- This plate closes the back of a robot's cast base and carries the supply connector and the cable bracket.
- Datum: centre line y = 0, mounting face z = 0.
- Base: back wall ±65 mm wide at z = 0, ±62.6 at z = 135, then bevelled to ±55.5 at z = 142. M4 threads at y = ±55.5, z = 10, 72 and 131. The plate rests there on six 9 mm washers set in a soft gasket.
- Connector, outside: opening 82 × 35 at z = 38; four M4 screws at y = ±51.5, z = 22 and 54, reaching 4 mm past its flange.
- Bracket, outside: M5 threads in its foot at y = ±35, z = 94 and 120, screwed from inside. With the conduit it weighs about 1.5 kg.
- Harness grommet: slot 42 × 30, corners 6, at z = 108.
- One M4 earth stud inside; the plate must bond base and bracket.
- 600 a year, dry room.

The connector's screws come from outside and end in this plate, so it has to hold threads. In 4 mm of S235, M4 gets nearly six turns, with no nuts to hold inside the base. The same thickness carries the 15 N of bracket and conduit between six small washers.

The plate is laser cut, then drilled and tapped. It is painted, but stays bare round its screws and the earth stud so that current passes to base and bracket.

The outline follows the base's back just inside its edge and starts 2 mm above the mounting face, so it never touches the pedestal. Base screws get 4.5 mm holes and bracket screws 5.5 mm. The earth thread sits at y = −42, z = 64, in the solid band between connector and harness slot.

The model, in CadQuery:

```python
"""Rear plate. Flat, its outer face on z = 0; x is the product's y."""

import cadquery as cq

CLEAR = {3: 3.4, 4: 4.5, 5: 5.5, 6: 6.6, 8: 9, 12: 13.5}


def grid(xs, y):
    """Pairs of points on both sides of the centre line."""
    return [(x, side * y) for x in xs for side in (-1, 1)]


BASE_HALF = 62.5
BASE_TOP = 142
BASE_BEVEL = 7
PLATE_T = 4
PLATE_FOOT = 2
PLATE_SCREWS = [(y, z) for z, y in grid((10, 72, 131), 55.5)]
PLUG_Z = 38
PLUG_CUT = (82, 35)
PLUG_SCREWS = [(y, PLUG_Z + z) for z, y in grid((-16, 16), 51.5)]
EARTH_AT = (-42, 64)
HARNESS_Z = 108
GROMMET_SLOT = (42, 30)
BRACKET_SCREW_Y = 35
BRACKET_SCREWS = [(y, z) for z, y in grid((94, 120), BRACKET_SCREW_Y)]


def plate_outline():
    half = [
        (BASE_HALF + 1.5, PLATE_FOOT),
        (BASE_HALF - 0.5, BASE_TOP - BASE_BEVEL),
        (BASE_HALF - BASE_BEVEL, BASE_TOP - 0.5),
    ]
    return half + [(-y, z) for y, z in reversed(half)]


def window(size, x, y, radius):
    return (
        cq.Workplane("XY")
        .center(x, y)
        .rect(*size)
        .extrude(PLATE_T)
        .edges("|Z")
        .fillet(radius)
    )


PLUG_WINDOW = window(PLUG_CUT, 0, PLUG_Z, 3)
GROMMET_WINDOW = window(GROMMET_SLOT, 0, HARNESS_Z, 6)

part = (
    cq.Workplane("XY")
    .polyline(plate_outline())
    .close()
    .extrude(PLATE_T)
    .edges("|Z")
    .fillet(3)
    .cut(PLUG_WINDOW)
    .cut(GROMMET_WINDOW)
)

for spots, d in (
    (PLATE_SCREWS, CLEAR[4]),
    (BRACKET_SCREWS, CLEAR[5]),
    (PLUG_SCREWS + [EARTH_AT], 4),
):
    part = (
        part.faces(">Z")
        .workplane(origin=(0, 0, PLATE_T))
        .pushPoints(spots)
        .hole(d)
    )

result = part
```
